Hollow shaft of a robot joint's motor: 0.8 N m, 3,000 rpm. Distances run backward from the front bearing's front face.

- −7.4: the gear's wave generator seats here, bore Ø29.8, 1.5 deep, four M3 screws on Ø22.
- −5 to −1: lip seal for Ø29.8, in grease.
- 0 to 4: front ball bearing, bore 30, pushed on from the front; it centres the wave generator.
- 7.5 to 29.5: rotor, bore 33, glued.
- 30.5 to 36: brake washers, bore 17.2 with a flat 7.75 from centre, which must turn with the shaft; then an M17 × 1 nut.
- 39.2 to 42.5: encoder ring, bore 15.04, glued.
- 42.5 to 46.5: rear bearing, bore 15.
- A Ø10 tube turns inside at its own speed; its seal, 14 × 3, sits in the shaft's front end.
- 6,000 a year.

Strength hardly matters: 0.8 N m at the brake seat, the weakest loaded section, gives about 1.5 MPa. The neighbours' bores and a true front seat set the shape.

42CrMo4 is turned, hardened where the seal runs, and ground. The front bearing's seat is held between 30.002 and 30.011 mm, a light press, because it centres the gear. The seal's track ahead of it is 29.8, so the bearing slides over without scratching it.

Behind the bearing a collar rises to Ø35.4 and stops the rotor. The rotor's seat is Ø32.97, which leaves 0.03 mm for the glue. The shaft then steps to Ø17 for the brake, with a flat 7.7 mm from the centre that keys the washers, and to Ø15.01 for encoder ring and rear bearing.

The bore is Ø11, 0.5 mm clear of the tube all round. It leaves a 2 mm wall at the rear. A pocket Ø14, 3.2 deep, takes the tube's seal.

CAD program (build123d, mm):

```python
"""Large motor shaft. z = 0 is the gap at the joint's output, and z runs backward; the front bearing's front face lies at z = 53.9."""

import functools
import math
from dataclasses import dataclass
from build123d import *

GAP = 0.5  # each link stands back so far from the plane in which two links part
BOND = 0.03
LOCATE = 0.02
SHAFT_GRIP = 0.01
NIP = 0.2  # stays open behind clamp ring and output flange, so that their screws clamp the roller bearing's rings at any width within the catalogue's 0.12
WALL = 3.5
RIM_SLOPE = 10
POST_LOW = 15
POST_HIGH = 5
SHAFT_BORE = 11
THIN_W, THIN_RING, MOTOR_SEAL_W, OUTPUT_SEAL_W, LIP = 4, 7, 4, 4, 1  # 67-series bearings: width, outside less bore
REAR_SEAT = 15
TRACK_STEP = 0.2  # the motor seal's track is so much smaller than the bearing's seat behind it, so that the inner ring passes it untouched
HOLDER_L = 8.5
HOLDER_FLOOR = 2
HOLDER_PILOT = 1
HUB_T = 3
HUB_PILOT = 2
CAM_PILOT = 1.5
CAM_SET = 0.3
SLEEVE_WALL = 0.9
BOSS_WASHER_T = 2
TUBE_STOP = 1.5
SLOT_W = 3.1
SLOT_DEEP = 5
BRAKE_SEAT = 17
BRAKE_FLAT = 7.7
WASHER_T = 1
SPRING_H = 1
NUT_T = 2.5
STAR_T = 1.5
SHIELD_T = 3.7
GUARD_D = 44
GUARD_H = 3.5
MOTOR_RING_HUB = 3.3
BOARD_T = 1.6
BAND_STEP = 1
BAND_T = 2
BAND_UNDER = 1.3
PITCH = {2: 0.4, 2.5: 0.45, 3: 0.5, 4: 0.7, 5: 0.8, 6: 1, 10: 0.75, 12: 1, 16: 1.5, 17: 1}  # M10 to M17 are fine threads


@dataclass(frozen=True)
class Joint:
    """One size of joint. z runs from the gap at its output into the housing, and the port for the next link points along +x."""

    name: str
    d: float  # barrel
    port_z: float  # gap to the port's axis
    port: float  # axis to the gap at the port
    front: float  # the housing's front face
    rim: float  # the middle of the cap's slanted seat
    top: float  # the cap's flat top
    crown: float  # the cap's edge radius
    bore: float  # port bore and output spigot
    spigot: tuple  # its length, wall and disc
    radial: tuple  # screws through the port: thread, length, number, distance from the gap
    band_w: float
    clamp: tuple  # ring before the output bearing: thickness, bolt circle, thread, screw length
    roller: tuple  # crossed roller bearing: bore, outside, width, rollers' circle
    seal: tuple  # output seal: shaft, outside
    gear: int  # strain wave size
    spline: tuple  # circular spline: outside, width, bolt circle, screws
    cup: tuple  # flexspline: length below the circular spline, boss diameter, boss thickness, bore, bolt circle, screws, their thread and length
    output: tuple  # the output flange's screws, between the flexspline's: bolt circle, thread, length
    cam: tuple  # the wave generator's screws: bolt circle, thread, length
    nose: float  # the motor shaft at its front bearing
    tube_seal: tuple  # the seal between that shaft and the wire tube: outside, width
    motor: tuple  # outside, stack, overhang of the windings, stator bore, air gap, rotor bore, bare rim
    slots: tuple  # stator slots, rotor poles
    spring: tuple  # the brake's wave spring: sheet, nested turns, how far it is squeezed, newtons then

    port_place = property(lambda j: Pos(j.port, 0, j.port_z) * Rot(0, 90, 0))
    rim_plane = property(lambda j: Plane(Pos(0, 0, j.rim) * Rot(0, -RIM_SLOPE, 0)))
    step_d = property(lambda j: j.d - 2 * BAND_STEP)
    band_d = property(lambda j: j.step_d - BAND_UNDER + 2 * BAND_T)
    front_seat = property(lambda j: round(j.nose + THIN_RING + LOCATE, 2))  # the housing's seat: the thin bearing is pressed on the shaft and only bonded in the housing, so that it keeps its play
    track = property(lambda j: j.nose - TRACK_STEP)
    has_holder = property(lambda j: j.tube_seal[0] > j.nose)  # where the shaft's nose is too thin to take the tube seal
    guard_h = property(lambda j: GUARD_H if j.motor[0] < GUARD_D else 0)  # where the motor's leads begin under the brake star
    step_w = property(lambda j: j.band_w + 1)
    floor = property(lambda j: GAP + j.spigot[0])
    gear_room = property(lambda j: j.spline[0] + 2 * SLEEVE_WALL)
    gear_wall = property(lambda j: j.spline[0] + 2 * WALL + 2)
    rear_bore = property(lambda j: j.d - 6)
    cap_bore = property(lambda j: j.rear_bore + 0.5)
    post_r = property(lambda j: j.d / 2 - 7.5)
    rib_r = property(lambda j: j.d / 2 - 6.75)
    board_d = property(lambda j: j.d - 9)
    way_r = property(lambda j: j.d / 2 - 6)
    pitch_d = property(lambda j: j.gear * 2.54)
    z_roller = property(lambda j: GAP + j.clamp[0])
    z_output_seal = property(lambda j: j.z_roller - OUTPUT_SEAL_W)
    z_hub = property(lambda j: j.z_roller + j.roller[2])
    z_plate = property(lambda j: j.z_roller + HUB_PILOT + NIP)
    z_tube = property(lambda j: j.z_plate + TUBE_STOP)
    z_boss = property(lambda j: j.z_hub + HUB_T)
    z_washer = property(lambda j: j.z_boss + j.cup[2])
    z_heads = property(lambda j: j.z_washer + BOSS_WASHER_T)
    z_spline = property(lambda j: j.z_boss + j.cup[0])
    z_web = property(lambda j: j.z_spline + j.spline[1])
    z_nose = property(lambda j: j.z_web - CAM_SET - CAM_PILOT)
    z_cam_screws = property(lambda j: j.z_spline + (HOLDER_PILOT - HOLDER_FLOOR) * j.has_holder)
    z_holder = property(lambda j: j.z_spline + HOLDER_PILOT - HOLDER_L)
    z_tube_seal = property(lambda j: (j.z_holder if j.has_holder else j.z_nose) + j.tube_seal[1] + 0.2)  # the floor of its seat
    z_seal = property(lambda j: j.z_web + 0.6)
    z_bearing = property(lambda j: j.z_seal + MOTOR_SEAL_W + LIP)
    z_stack = property(lambda j: j.z_bearing + THIN_W + 1 + j.motor[2])
    z_barrel = property(lambda j: j.z_stack + j.motor[1])
    z_brake = property(lambda j: j.z_barrel + j.motor[2] - 1.5)
    z_star = property(lambda j: j.z_brake + 2 * WASHER_T + SPRING_H)
    z_deck = property(lambda j: j.z_star + STAR_T + WASHER_T)
    z_ring = property(lambda j: j.z_deck + NUT_T + 0.7)
    z_rear = property(lambda j: j.z_ring + MOTOR_RING_HUB)
    z_tail = property(lambda j: j.z_rear + THIN_W)
    z_guide = property(lambda j: j.z_tail + 0.9)
    z_encoder = property(lambda j: j.z_guide + THIN_W)
    z_shield = property(lambda j: j.z_deck + SHIELD_T)
    z_board = property(lambda j: j.z_shield + POST_LOW)
    z_top = property(lambda j: j.z_board + BOARD_T)
    z_post = property(lambda j: j.z_top + POST_HIGH)


LARGE = Joint("Large", d=90, port_z=62, port=58, front=13, rim=102, top=122, crown=13, bore=80, spigot=(12, 7, 3.6), radial=(4, 10, 8, 6.5), band_w=10.5,
              clamp=(6, 80, 4, 16), roller=(40, 65, 10, 52.5), seal=(50, 58), gear=20, spline=(70, 7.5, 62, 12), cup=(21.3, 32, 3, 16, 24, 8, 5, 12),
              output=(33, 4, 16), cam=(22, 3, 10), nose=30, tube_seal=(14, 3), motor=(60, 18, 4.5, 43, 0.6, 33, 1.8), slots=(18, 20), spring=(0.4, 2, 0.44, 210))
CAM_SCREWS = 4


def half_outline(outside, inside=None):
    """(r, z) round half a section, from two lists of (diameter, z) or (diameter, z, chamfer) that both run up the axis."""
    inside = inside or [(0, outside[0][1]), (0, outside[-1][1])]
    corners, points = [(p[0] / 2, p[1], p[2] if len(p) > 2 else 0) for p in [*outside, *inside[::-1]]], []
    for k, (r, z, cut) in enumerate(corners):
        for other in (corners[k - 1], corners[(k + 1) % len(corners)])[: 2 if cut else 1]:
            share = cut and cut / math.dist((r, z), other[:2])
            points.append((r + (other[0] - r) * share, z + (other[1] - z) * share))
    return [p for k, p in enumerate(points) if math.dist(p, points[k - 1]) > 1e-6]


def half_section(outside, inside=None):
    return Face(Wire.make_polygon([(r, 0, z) for r, z in half_outline(outside, inside)]))


def ring_section(outer, inner, z0, z1, cut=0):
    return half_section([(outer, z0, cut), (outer, z1, cut)], [(inner, z0), (inner, z1)] if inner else None)


def polar(r, angle):
    return r * math.cos(math.radians(angle)), r * math.sin(math.radians(angle))


def spaced(count, first=None):
    return [(180 / count if first is None else first) + 360 * k / count for k in range(count)]


def circle_of(pcd, z, angles, facing=1):
    """Places on a bolt circle, with their z out of a face that looks up (1) or down (-1)."""
    return [Pos(*polar(pcd / 2, a), z) * Rot(0, 0 if facing > 0 else 180, 0) for a in angles]


@dataclass
class Holes:
    """Like holes, each running down the z of its place. A blind thread is drilled three pitches deeper, a blind reamed hole 1 mm, or by run_out."""

    places: list
    d: float
    depth: float
    kind: str = "drilled"  # or "tapped", "reamed"
    through: bool = False
    counterbore: tuple = None  # diameter, depth
    countersink: float = None
    run_out: float = None

    core_d = property(lambda h: round(h.d - PITCH[h.d], 2 if h.d < 4 else 1) if h.kind == "tapped" else round(h.d - 0.2, 1) if h.kind == "reamed" else h.d)
    usual_run_out = property(lambda h: 0 if h.through or h.kind == "drilled" else 3 * PITCH[h.d] if h.kind == "tapped" else 1)
    drill_depth = property(lambda h: h.depth + (h.usual_run_out if h.run_out is None else h.run_out))

    def section(self):
        steps = [(self.d, -self.depth), (self.d, 0)]
        if self.drill_depth > self.depth:
            steps[:0] = [(self.core_d, -self.drill_depth), (self.core_d, -self.depth)]
        if self.counterbore:
            steps[-1:] = [(self.d, -self.counterbore[1]), (self.counterbore[0], -self.counterbore[1]), (self.counterbore[0], 0)]
        if self.countersink:
            steps[-1:] = [(self.d, (self.d - self.countersink) / 2), (self.countersink + 1.2, 0.6)]
        elif self.through:
            steps[-1] = (steps[-1][0], 0.6)
        return half_section(steps)

    def solids(self):
        one = Solid.revolve(self.section(), 360, Axis.Z)
        return [place * one for place in self.places]


def all_of(holes):
    return [solid for some in holes for solid in some.solids()]


@dataclass
class Turned:
    """A turned piece: (diameter, z, chamfer) up its outside and its inside, grooves as (diameter, from, to), holes, and the places of slots."""

    outside: list
    inside: list
    holes: tuple = ()
    grooves: tuple = ()
    slots: tuple = ()


def turned(form):
    with BuildPart() as piece:
        revolve(half_section(form.outside, form.inside), Axis.Z)
        for d, z0, z1 in form.grooves:
            revolve(ring_section(d + 10, d, z0, z1), Axis.Z, mode=Mode.SUBTRACT)
        if form.holes:
            add(all_of(form.holes), mode=Mode.SUBTRACT)
        for place in form.slots:
            with Locations(place):
                Box(2 * SLOT_DEEP, SLOT_W, 2 * SLOT_DEEP, mode=Mode.SUBTRACT)
    return piece.part


def cam_circle(j, z):
    return circle_of(j.cam[0], z, spaced(CAM_SCREWS), -1)


def motor_shaft_form(j):
    """The end of its brake seat is threaded M17 x 1 for the nut that sets the brake."""
    shoulder, collar, rotor = j.z_bearing + THIN_W, max(j.nose, j.motor[5]) + 2.4, j.motor[5] - BOND
    front, rear, seal = j.nose + SHAFT_GRIP, REAR_SEAT + SHAFT_GRIP, j.tube_seal[0]
    mouth = [(SHAFT_BORE, j.z_nose, 0.3)] if j.has_holder else [(seal, j.z_nose, 0.3), (seal, j.z_tube_seal), (SHAFT_BORE, j.z_tube_seal, 0.3)]
    return Turned([(j.track, j.z_nose, 0.4), (j.track, j.z_bearing - LIP), (front, j.z_bearing), (front, shoulder), (j.nose + 2.4, shoulder), (collar, shoulder + 1.5), (collar, j.z_stack - 2),
                   (rotor, j.z_stack - 2), (rotor, j.z_brake, 0.3), (BRAKE_SEAT, j.z_brake), (BRAKE_SEAT, j.z_ring, 0.3), (rear, j.z_ring), (rear, j.z_tail, 0.3)],
                  [*mouth, (SHAFT_BORE, j.z_tail, 0.3)],
                  [Holes(cam_circle(j, j.z_nose), j.cam[1], j.z_cam_screws + j.cam[2] - j.z_nose + 0.8, "tapped")])


@functools.cache
def make_motor_shaft(j):
    round_shaft = turned(motor_shaft_form(j))
    with BuildPart() as shaft:
        add(round_shaft)
        with Locations((BRAKE_FLAT, 0, j.z_brake)):
            Box(BRAKE_SEAT, BRAKE_SEAT, j.z_ring - j.z_brake, align=(Align.MIN, Align.CENTER, Align.MIN), mode=Mode.SUBTRACT)  # keys the friction washers
    return shaft.part


result = make_motor_shaft(LARGE)
```
